A model tank's sprocket has two toothed rings. The inner one is on a drum; design the outer one with the dished face that people see. Measure outward from the track's middle, in mm.

The steel shaft ends at 0 with an M3 thread. The drum surrounds it and goes on to 12.5, with an 8.04 bore that has a flat 3.33 from the centre. One of the drum's teeth stands over the middle of that flat. An M3 x 20 cap screw holds your part, and an 11 mm cap hides the screw.

Track: 11.4 pitch, 11 teeth per turn. The shoes end at 17.1. Outside them, connectors at 17.3 to 20, 3 thick and centred on the line of the pins, leave gaps 4.2 long for the teeth. In turns a link may arrive 1.1 off line. Both rings' teeth must stand in step.

A jammed track pulls 170 N, half of it on this ring. Grit. 6,000 a year.

Teeth, dish and visible detail come out of one zinc die casting that needs only tumbling.

To keep the rings in step, a spigot 12.5 mm long with a flat fills the drum's bore down to the shaft's end. It is 7.96 mm at its root, 0.08 mm under the bore, and tapers for the die. The screw pulls it tight and enters the shaft by 5.5 mm.

The eleven teeth lie at 17.45 to 19.85 mm, so they pass 0.35 mm outside the shoes and also guide the track sideways. A bevel 0.8 mm deep on the inner face of each tip adds to that and catches a link 1.15 mm off line. If one tooth takes all 85 N, its root, about 4 x 2.4 mm, sees some 32 MPa.

The face is a cone about 2 mm thick at the centre. Six windows let grit fall out; between them are six shallow pockets. A recess 0.5 mm deep seats the cap, and rings of small bolt heads finish the look.

CAD program (build123d, mm):

```python
"""Sprocket dish. The outer ring on its dish; the flatted spigot clocks it in the drum and is screwed tight on the shaft's end."""

from math import asin, atan2, cos, degrees, dist, radians, sin
from build123d import *

track_y = 91
sprocket_teeth = 11
tooth_root, tooth_tip, ring_bore, ring_from, ring_to = 17.8, 22.1, 13.3, 17.45, 19.85
tooth_lead = (1.8, 0.8)  # length and depth of the bevel on each tooth's inner face
dish_from = 12.5
dish_to = 14.5
shaft_d, shaft_length, shaft_y, shaft_flat = 8, 58, 33, 3.3


def toward(point, length, angle):
    return point[0] + length * cos(radians(angle)), point[1] + length * sin(radians(angle))


def bearing_to(a, b):
    return degrees(atan2(b[1] - a[1], b[0] - a[0]))


def tangents(circles):
    """The direction of each straight of a band that runs anticlockwise round circles (centre, radius)."""
    return [bearing_to(a, b) - degrees(asin((rb - ra) / dist(a, b))) for (a, ra), (b, rb) in zip(circles, circles[1:] + circles[:1])]


def outline(plane, points, rounds=()):
    """A polygon; rounds lists (corner, radius)."""
    with BuildSketch(plane) as sketch:
        Polygon(*points, align=None)
        for corner, radius in rounds:
            fillet(sketch.vertices().sort_by_distance((*corner, 0))[0], radius)
    return sketch.sketch


def section(points, rounds=()):
    """Half of a round piece's section, in (radius, z)."""
    return outline(Plane.XZ, points, rounds)


def discs(plane, places, d):
    with BuildSketch(plane) as sketch, Locations(*places):
        Circle(d / 2)
    return sketch.sketch


def ring_of(z, r, count, d, start=0):
    """Cast bolt heads or rivets on a circle."""
    return discs(Plane.XY.offset(z), [toward((0, 0), r, start + 360 * k / count) for k in range(count)], d)


def flatted(z, d, flat):
    """A round section with one flat toward +X."""
    with BuildSketch(Plane.XY.offset(z)) as sketch:
        Circle(d / 2)
        with Locations((flat + d / 2, 0)):
            Rectangle(d, d, mode=Mode.SUBTRACT)
    return sketch.sketch


def sector(plane, r0, r1, start, end):
    with BuildSketch(plane) as sketch:
        Circle(r1)
        Circle(r0, mode=Mode.SUBTRACT)
        Polygon((0, 0), toward((0, 0), 2 * r1, start), toward((0, 0), 2 * r1, end), align=None, mode=Mode.INTERSECT)
    return sketch.sketch


def banded(plane, circles):
    """What a band drawn anticlockwise round circles encloses."""
    ways = tangents(circles)
    with BuildSketch(plane) as sketch:
        with BuildLine():
            for k, (centre, r) in enumerate(circles):
                middle = ways[k - 1] + (ways[k] - ways[k - 1]) % 360 / 2
                ThreePointArc(*(toward(centre, r, a - 90) for a in (ways[k - 1], middle, ways[k])))
                Line(toward(centre, r, ways[k] - 90), toward(*circles[(k + 1) % len(circles)], ways[k] - 90))
        make_face()
    return sketch.sketch


def tooth_ring(z):
    with BuildSketch(Plane.XY.offset(z)) as sketch:
        Circle(tooth_root)
        tooth = banded(Plane.XY, [((tooth_root - 1.6, 0), 2.35), ((tooth_tip - 1.15, 0), 1.15)])
        with PolarLocations(0, sprocket_teeth):
            add(tooth)
        Circle(ring_bore + 1, mode=Mode.SUBTRACT)
    return sketch.sketch


def tooth_bevel(way):
    """Leads a link that comes in off line between the two rings."""
    length, depth = tooth_lead
    return section([(tooth_tip - length, way * ring_from), (tooth_tip + length, way * (ring_from + 2 * depth)), (tooth_tip + length, way * ring_from)])


band, shaft_end = ring_to + 0.3, shaft_y + shaft_length - track_y
with BuildPart() as dish:
    revolve(section([(0, dish_from), (9.9, dish_from), (15, ring_from), (16.3, ring_from), (16.3, band), (ring_bore, band), (ring_bore, 19), (9.3, dish_to + 0.5), (5.55, dish_to + 0.5), (5.55, dish_to), (0, dish_to)]), Axis.Z)
    extrude(tooth_ring(ring_from), ring_to - ring_from)
    revolve(tooth_bevel(1), Axis.Z, mode=Mode.SUBTRACT)
    extrude(flatted(dish_from, shaft_d - 0.04, shaft_flat - 0.02), shaft_end - dish_from, taper=0.6)
    extrude(discs(Plane.XY.offset(dish_to), [(0, 0)], 3.25), shaft_end - dish_to, taper=-1, mode=Mode.SUBTRACT)
    corners = [toward((0, 0), r, a) for r, a in ((8.7, 0), (10.1, -15), (ring_bore - 0.1, -15), (ring_bore - 0.1, -5), (ring_bore - 0.1, 5), (ring_bore - 0.1, 15), (10.1, 15))]
    window = extrude(outline(Plane.XY.offset(band), corners), -8.5, taper=1.5, mode=Mode.PRIVATE)
    with BuildPart(mode=Mode.PRIVATE) as pocket:
        extrude(sector(Plane.XY.offset(band), 9.5, ring_bore - 0.1, 18.5, 41.5), -6, taper=1.5)
        revolve(section([(9.4, dish_to), (ring_bore, 18.3), (ring_bore, band), (9.4, band)]), Axis.Z, 60, mode=Mode.INTERSECT)
    with PolarLocations(0, 6):
        add([window, pocket.part], mode=Mode.SUBTRACT)
    extrude(ring_of(band, 14.9, 12, 1), 0.3)
    extrude(ring_of(dish_to + 0.5, 7.3, 12, 1.5, 15), 0.6)

result = dish.part
```
